A heated plate at up to 200 °C holds film by suction at 0.6 bar below the room's pressure. Its vacuum grooves are open at the top, and a screwed lid closes them. I need the seal between the two.

Positions are from the centre of the plate's flat face. The grooves, 3.2 wide, form a ladder: two rows at y -33 and y +21, from x -39 to +39, and two rungs at x ±12 that join them. Along all of them runs a bed 7 wide and 0.8 deep with round ends; the groove goes 1.2 deeper in its middle. The lid must seat metal on metal. Air leaves through the lid at (36, -33), by a pipe with a 2.5 bore. 400 machines a year, one seal in each.

At 200 °C ordinary rubbers harden, so I choose silicone. A flat ladder is simple to laser-cut from sheet, and one piece has no joints to leak.

The sheet is 1 mm thick. When the lid seats on metal, the bed leaves 0.8, so the seal is squeezed by 20 % however hard the screws are tightened.

I make the strips 6.6 wide, 0.2 short of the bed on each side, so that the ladder drops in. About 1.7 mm then bears on each side of the groove. Rubber doesn't compress, it moves: 6.6 mm² of section goes into 5.6 mm² of bed, and the spare 1 mm² bulges into the groove, which has 3.8 mm². At 200 °C the silicone has grown by about 14 % in volume, and its section to 7.5 mm²: 1.9 mm² then bulges in, and half the groove stays open.

One 3 mm hole at (36, -33) lets the air through to the pipe. It is wider than the pipe's bore, so a small shift in the bed doesn't throttle it.

The part in FreeCAD (millimetres):

```python
"""Hot gasket, drawn unsqueezed. The centre of the plate's flat face is at (0, 75, 123.8)."""

import FreeCAD as App
import Part
from FreeCAD import Vector

PLATE_Y = 75
FILM_Z = 123
PICK_GAP = 0.8
HOT_Z = (FILM_Z + PICK_GAP, 139)
SUCTION_X = (12, 21, 33, 39)
SUCTION_Y = (PLATE_Y - 33, PLATE_Y + 21)
SUCTION_PORT = (36, SUCTION_Y[0])
GASKET_W = 7
GASKET_T = 1
GASKET_BED = 0.8


def slot(half_length, y, width, limits):
    """A round-ended bar along X, centred on x = 0."""
    low, high = limits
    r = width / 2
    x = half_length
    wire = Part.Wire([
        Part.makeLine(Vector(-x, y - r, low), Vector(x, y - r, low)),
        Part.Arc(Vector(x, y - r, low), Vector(x + r, y, low), Vector(x, y + r, low)).toShape(),
        Part.makeLine(Vector(x, y + r, low), Vector(-x, y + r, low)),
        Part.Arc(Vector(-x, y + r, low), Vector(-x - r, y, low), Vector(-x, y - r, low)).toShape(),
    ])
    return Part.Face(wire).extrude(Vector(0, 0, high - low))


def suction_ladder(width, limits):
    """Two rows and two rungs, over all suction holes."""
    (inner, *_, outer), (front, rear) = SUCTION_X, SUCTION_Y
    low, high = limits
    rows = [slot(outer, y, width, limits) for y in SUCTION_Y]
    # The rungs end on the centre lines of the rows
    rungs = [
        Part.makeBox(width, rear - front, high - low, Vector(x - width / 2, front, low))
        for x in (-inner, inner)
    ]
    return rows[0].multiFuse(rows[1:] + rungs).removeSplitter()


limits = HOT_Z[1] - GASKET_BED, HOT_Z[1] - GASKET_BED + GASKET_T
gasket = suction_ladder(GASKET_W - 0.4, limits)
port = Part.makeCylinder(3 / 2, GASKET_T + 2, Vector(*SUCTION_PORT, limits[0] - 1))
gasket = gasket.cut(port)

result = gasket
Part.show(result)
```
